A toy robot's chest plate has to swing as the torso folds over the thighs, and this link drives its left side. Positions are (back, up) in mm from the lower pin; s runs outboard.

- Lower pin, on the thigh: stud 4.6 across, free gap s = 0 to 4.1.
- Upper pin, on the chest plate's crank: steel shoulder 4 across, at (40.2, 71) when standing, free gap s = 17.9 to 22.
- Between them the gearbox's horn reaches out to s = 7.1. It is 13.4 across, and a lobe on it sweeps out to 10.9 from its axis. The lower pin circles that axis at 15.1.
- Folded, and still in the torso's own directions, the upper pin is at (29.4, 76) and the horn's axis at (-0.6, 15).
- Load: 60 N, push or pull.
- It is in plain sight, and should look deliberate.
- 60,000 a year, no lubrication in service.

When folded, the straight line between the pins passes only 6 mm from the horn's axis, and the horn has a radius of 6.7. A straight bar would hit it, so this one bows to the rear.

It also has to step 17.9 mm outboard. I keep it a single strip 3.5 mm thick with one slanted crank, itself 3.1 mm thick, above and behind the horn, so both eyes lie flat in their gaps. The tool's parting follows that crank, and no slide is needed.

Acetal runs dry on the stud and on the steel shoulder. Both bores have 0.25 mm of play. The upper eye is 8.2 mm across. The lower is only 7.6, because it must pass the horn's lobe: 15.1 - 10.9 - 3.8 leaves 0.4 mm. The strip is wider at its bends, where a push would flex it most.

CAD program (build123d, mm):

```python
"""Left side bar. X points back, Y up and Z outboard; the lower pin is at X = -16.5, Y = 168, and s = 0 is at Z = 29.7."""

import math
from build123d import *

DRAFT = math.tan(math.radians(1))
BOSS_DRAFT = math.tan(math.radians(0.6))
PLAY = 0.25  # on the diameter of a moulded running fit
FAR = 60  # beyond the bar's outboard face
POST_D = 4.6
EYE_D, EYE_R = POST_D + PLAY, 4.3
SIDE_BAR_THIGH, SIDE_BAR_CHEST = (-16.5, 168), (23.7, 239)
SIDE_BAR_IN, SIDE_BAR_T, SIDE_BAR_EYE_R = 30, 3.5, 3.8  # its lower eye passes the gearbox's horn
PIVOT_SHOULDER_D = 4
SIDE_BAR_OUT, SIDE_BAR_CRANK_Y, SIDE_BAR_PATH = 47.9, (-8, 11), [(-2, 172), (14, 188)]


def polygon(points):
    """An anticlockwise outline from corners (x, y) or (x, y, radius), to be drawn at a height z with each edge set in by its inset."""
    def drawn(insets, z):
        count = len(points)
        insets = insets * count if len(insets) == 1 else insets
        ways = [(Vector(*points[(k + 1) % count][:2]) - Vector(*points[k][:2])).normalized() for k in range(count)]
        corners, radii, turns = [], [], []
        for k, point in enumerate(points):
            before, after = ways[k - 1], ways[k]
            sine = before.cross(after).Z
            corners.append(Vector(point[0], point[1], z) + (after * insets[k - 1] - before * insets[k]) / sine)
            radius = point[2] if len(point) > 2 else 0
            radii.append(radius and max(radius - math.copysign(1, sine) * min(insets[k - 1], insets[k]), radius / 8))
            turns.append(math.atan2(abs(sine), before.dot(after)) / 2)
        legs = [radius * math.tan(turn) for radius, turn in zip(radii, turns)]
        room = [0.96 * (corners[k] - corners[k - 1]).length / (legs[k] + legs[k - 1] + 1e-9) for k in range(count)]
        legs = [leg * min(1, room[k], room[(k + 1) % count]) for k, leg in enumerate(legs)]
        edges = []
        for k, corner in enumerate(corners):
            start, end = corner - ways[k - 1] * legs[k], corner + ways[k] * legs[k]
            if legs[k]:
                edges.append(Edge.make_tangent_arc(start, ways[k - 1], end))
            edges.append(Edge.make_line(end, corners[(k + 1) % count] - ways[k] * legs[(k + 1) % count]))
        return Wire(edges)
    return drawn


def belt(circles):
    """An anticlockwise outline drawn taut round circles (x, y, radius); a negative radius is a hollow."""
    def drawn(insets, z):
        rounds = [(Vector(x, y, z), radius - insets[0]) for x, y, radius in circles]
        spans = []
        for (a, ra), (b, rb) in zip(rounds, rounds[1:] + rounds[:1]):
            out = (b - a).normalized().rotate(Axis.Z, -math.degrees(math.acos((ra - rb) / (b - a).length)))
            spans.append((a + out * ra, b + out * rb))
        edges = []
        for k, (start, end) in enumerate(spans):
            edges += [Edge.make_tangent_arc(spans[k - 1][1], spans[k - 1][1] - spans[k - 1][0], start), Edge.make_line(start, end)]
        return Wire(edges)
    return drawn


def slab(outline, levels, wall=0.0, draft=DRAFT):
    """A drafted body through levels (z, inset or an inset for each edge); a number alone is its height. With a wall: the room inside, open at the seam."""
    levels = [(0, 0), (levels, 0)] if isinstance(levels, (int, float)) else levels
    base, top = levels[0][0], levels[-1][0]
    count = max(len(inset) if isinstance(inset, (list, tuple)) else 1 for _, inset in levels)
    rows = [(z, [v + draft * abs(z - base) for v in (inset if isinstance(inset, (list, tuple)) else [inset] * count)]) for z, inset in levels]
    if wall:
        facets = [[(a[0], a[1][k], (b[1][k] - a[1][k]) / (b[0] - a[0])) for a, b in zip(rows, rows[1:])] for k in range(count)]
        heights = [base - 1] + [z - wall * (z - base) / (top - base) for z, _ in rows[1:]]
        rows = [(z, [max(v + slope * (z - z0) + wall * math.hypot(1, slope) for z0, v, slope in edge) for edge in facets]) for z in heights]
    return Solid.make_loft([outline(insets, z) for z, insets in rows], ruled=True)


def rod(at, d, z0, z1):
    return Solid.make_cylinder(d / 2, abs(z1 - z0), Plane((*at[:2], min(z0, z1)), x_dir=(0.8, 0.6, 0)))


def prism(outline, z0, z1):
    return Solid.extrude(Face(outline([0], z0)), (0, 0, z1 - z0))


def side_bar_sheet(low, high):
    """The cranked layer that the bar is cut from, between two depths of its thickness."""
    start, end = SIDE_BAR_CRANK_Y
    line = lambda rise, shift: [(-30, SIDE_BAR_IN + rise), (start - shift, SIDE_BAR_IN + rise), (end - shift, SIDE_BAR_OUT + rise), (40, SIDE_BAR_OUT + rise)]
    return Plane.XZ * prism(polygon(line(low, max(low, 0) / 4) + line(high, high / 4)[::-1]), -260, -150)


(low_y, low_z), (knee_y, knee_z) = SIDE_BAR_PATH
edge = [(*SIDE_BAR_THIGH, SIDE_BAR_EYE_R), (low_y + 0.5, low_z + 1.5, 6.5), (knee_y - 2, knee_z + 1, 7), (*SIDE_BAR_CHEST, EYE_R), (knee_y - 9, knee_z + 3, -4), (low_y - 7, low_z + 5.8, -6)]
with BuildPart() as bar:
    add(slab(belt(edge), [(SIDE_BAR_IN - 1, 0), (FAR, 0)], draft=BOSS_DRAFT))
    add(side_bar_sheet(0, SIDE_BAR_T), mode=Mode.INTERSECT)
    add([rod(SIDE_BAR_THIGH, EYE_D, 20, FAR), rod(SIDE_BAR_CHEST, PIVOT_SHOULDER_D + PLAY, 20, FAR)], mode=Mode.SUBTRACT)

result = bar.part
```
